In a screw terminal, this part carries 4.35 A from a field wire to a winding's lead. With y measured outwards from the housing's back and z from its bottom edge, an M2.5 screw presses down at y = 6.7 while a cage, 3.6 mm wide inside, presses the wire up against the underside at z = 19, both with 1,100 N. The lead, up to two 1 mm wires, comes up at y = 16.7 and is soldered at z = 7.5 from the housing's open side. The housing offers a back wall 1.1 mm thick and a ledge from y = 11.6, just above the wire's path. Before tightening, a screwdriver may push down with 50 N. Need: 60,000 a year.

The bar needs a clamping face at the top and a solder point lower down, with the wire's path left free between them. One strip does both: a tongue, a back running down the housing's wall, and a run forward to a fork.

I stamp it from 1.2 mm brass C260 and tin it for soldering. At 3 mm wide it passes through the cage, and 3.6 mm² carries 4.35 A at 1.2 A/mm². Inner bend radii equal the thickness.

The two 1,100 N forces meet on one axis and cancel. The 50 N push does not, so the tongue's tip turns up 45° and rests on the ledge; supported at both ends, the tongue bends at about 170 MPa. A wing on the back gives the housing more to grip. The fork's 2.4 mm slot opens sideways, so the lead is laid in, not threaded.

The part in FreeCAD (millimetres):

```python
"""Current bar. Tongue with an upturned tip, winged back and solder fork, placed as in the housing."""

import FreeCAD as App
import Part
from FreeCAD import Vector
from math import cos, radians, sin, tan

TERM_WALL = 1.1
THROAT_Z = 15
STROKE = 4
CLAMP_Z = THROAT_Z + STROKE
BAR_T, BAR_R, BAR_W, TONGUE_Y, TIP_L, TIP_RISE, BED_PLAY = 1.2, 1.2, 3, 10.5, 2.4, 45, 0.15
WING_X = 3.4
WING_H = 7
RUN_Z, FORK_X, FORK_Y, FORK_W, FORK_L, FORK_SLOT = 7.5, 1, 16.7, 4.2, 5.2, 2.4  # solder fork
_back, _tongue = TERM_WALL + BED_PLAY + BAR_T / 2, CLAMP_Z + BAR_T / 2
BAR_LINE = [(TONGUE_Y + TIP_L * cos(radians(TIP_RISE)), _tongue + TIP_L * sin(radians(TIP_RISE))),
            (TONGUE_Y, _tongue), (_back, _tongue), (_back, RUN_Z), (FORK_Y + FORK_L / 2, RUN_Z)]
WING_Z = (_tongue + RUN_Z) / 2


def strip_side(points, offset, radius):
    """Edges at an offset from a middle line with rounded bends, and their two end points."""
    dirs = [(b - a).normalize() for a, b in zip(points, points[1:])]
    normals = [Vector(1, 0, 0).cross(d) for d in dirs]
    first = start = points[0] + normals[0] * offset
    edges = []
    for i in range(1, len(points) - 1):
        p, u, v = points[i], dirs[i - 1], dirs[i]
        half = u.getAngle(v) / 2
        inward = (v - u).normalize()
        bend_r = radius - offset if inward.dot(normals[i - 1]) > 0 else radius + offset
        a = p - u * (radius * tan(half)) + normals[i - 1] * offset
        b = p + v * (radius * tan(half)) + normals[i] * offset
        mid = p + inward * (radius / cos(half) - bend_r)
        edges += [Part.LineSegment(start, a).toShape(), Part.Arc(a, mid, b).toShape()]
        start = b
    last = points[-1] + normals[-1] * offset
    edges.append(Part.LineSegment(start, last).toShape())
    return edges, first, last


def strip_section(line, thickness, radius, x):
    """Section of a strip that is bent along its middle line."""
    points = [Vector(x, y, z) for y, z in line]
    left, left_start, left_end = strip_side(points, thickness / 2, radius + thickness / 2)
    right, right_start, right_end = strip_side(points, -thickness / 2, radius + thickness / 2)
    end_cap = Part.LineSegment(left_end, right_end).toShape()
    start_cap = Part.LineSegment(right_start, left_start).toShape()
    return Part.Face(Part.Wire(left + [end_cap] + right[::-1] + [start_cap]))


def round_free_corners(plate):
    """Round the two corners of a plate on its +x side."""
    x_max = plate.BoundBox.XMax
    edges = [e for e in plate.Edges
             if abs(e.Length - BAR_T) < 1e-4 and abs(e.CenterOfMass.x - x_max) < 1e-3]
    return plate.makeFillet(BAR_T / 2, edges)


strip = strip_section(BAR_LINE, BAR_T, BAR_R, -BAR_W / 2).extrude(Vector(BAR_W, 0, 0))
wing = round_free_corners(Part.makeBox(WING_X, BAR_T, WING_H,
                                       Vector(0, _back - BAR_T / 2, WING_Z - WING_H / 2)))
fork = round_free_corners(Part.makeBox(FORK_W, FORK_L, BAR_T,
                                       Vector(-BAR_W / 2, FORK_Y - FORK_L / 2, RUN_Z - BAR_T / 2)))
bar = strip.fuse(wing).fuse(fork).removeSplitter()

# the lead is laid in from the housing's open side
slot_r, slot_z = FORK_SLOT / 2, RUN_Z - BAR_T
p1 = Vector(FORK_X, FORK_Y + slot_r, slot_z)
p2 = Vector(FORK_X - slot_r, FORK_Y, slot_z)
p3 = Vector(FORK_X, FORK_Y - slot_r, slot_z)
p4 = Vector(FORK_W, FORK_Y - slot_r, slot_z)
p5 = Vector(FORK_W, FORK_Y + slot_r, slot_z)
slot = Part.Face(Part.Wire([Part.Arc(p1, p2, p3).toShape(),
                            Part.LineSegment(p3, p4).toShape(),
                            Part.LineSegment(p4, p5).toShape(),
                            Part.LineSegment(p5, p1).toShape()]))
bar = bar.cut(slot.extrude(Vector(0, 0, 2 * BAR_T))).removeSplitter()

result = bar
Part.show(result)
```
